For the joint between a micro servo's horn and a pushrod we need a 2.3 mm ball whose centre stands 1.25 mm above the horn's flat top. The horn offers a boss of soft plastic, 2.9 mm deep and about 4 across, with room for an M1.4 × 0.3 thread and 1 mm of free space beneath. The pushrod's link is 1.4 mm wide and 4 mm across, snaps over the ball and must tilt 10° each way while it pushes sideways with up to 8 N; the stud must go in with a small key from above, without marking the running surface, and 200,000 are used a year in dry air.

A link that tilts needs a thin waist, and a sideways push needs a thick one. At 1.45 mm the waist lets the 1.4 mm link tilt by 13° before its mouth touches.

The weakest place is the first thread below the neck, with a root of about 1.03 mm: 8 N × 1.55 mm = 12.4 N mm, or 115 MPa. Stainless 304 bears that and doesn't rust. Cold heading suits 200,000 small headed pieces and wastes almost no metal; the waist and the thread are rolled.

- A collar 1.8 across and 0.2 thick seats on the horn and sets the ball's height. It is kept thin and small so that the tilted link clears it.
- The neck, 1.2 across, is the blank on which the thread is rolled.
- The shank is 3.3 long, so it uses the boss's full depth and ends 0.4 below it.
- The 0.9 mm hexagon socket is in the top of the ball, away from the band where the link runs.

CAD program (FreeCAD, mm):

```python
"""Ball stud. z = 0 is the collar's face."""

import math

import FreeCAD as App
import Part
from FreeCAD import Vector

BALL_D = 2.3
BALL_Z = 1.25
STUD_D = 1.4
STUD_LONG = 3.3
STUD_CHAMFER = 0.2
COLLAR_D, COLLAR_THICK, WAIST_D = 1.8, 0.2, 1.45  # the rolled waist lets links 1 to 1.4 wide tilt by 25 to 13 degrees
NECK_D, NECK_LONG = 1.2, 0.3  # the neck is the blank that the thread is rolled on
SOCKET_AF, SOCKET_DEEP = 0.9, 0.9  # for a 0.9 hexagon key

stud = Part.makeCylinder(STUD_D / 2, STUD_LONG - NECK_LONG, Vector(0, 0, -STUD_LONG))
end = [e for e in stud.Edges if e.CenterOfMass.z < -STUD_LONG + 0.01]
stud = stud.makeChamfer(STUD_CHAMFER, end)

neck = Part.makeCylinder(NECK_D / 2, NECK_LONG, Vector(0, 0, -NECK_LONG))
collar = Part.makeCylinder(COLLAR_D / 2, COLLAR_THICK)
waist = Part.makeCylinder(WAIST_D / 2, BALL_Z)
ball = Part.makeSphere(BALL_D / 2, Vector(0, 0, BALL_Z))
stud = stud.multiFuse([neck, collar, waist, ball]).removeSplitter()

socket_r = SOCKET_AF / 2 / math.cos(math.pi / 6)
socket_z = BALL_Z + BALL_D / 2 - SOCKET_DEEP
corners = [
    Vector(socket_r * math.cos(i * math.pi / 3), socket_r * math.sin(i * math.pi / 3), socket_z)
    for i in range(6)
]
hexagon = Part.Face(Part.makePolygon(corners + corners[:1]))
socket = hexagon.extrude(Vector(0, 0, BALL_D))  # runs out above the ball

result = stud.cut(socket)
Part.show(result)
```
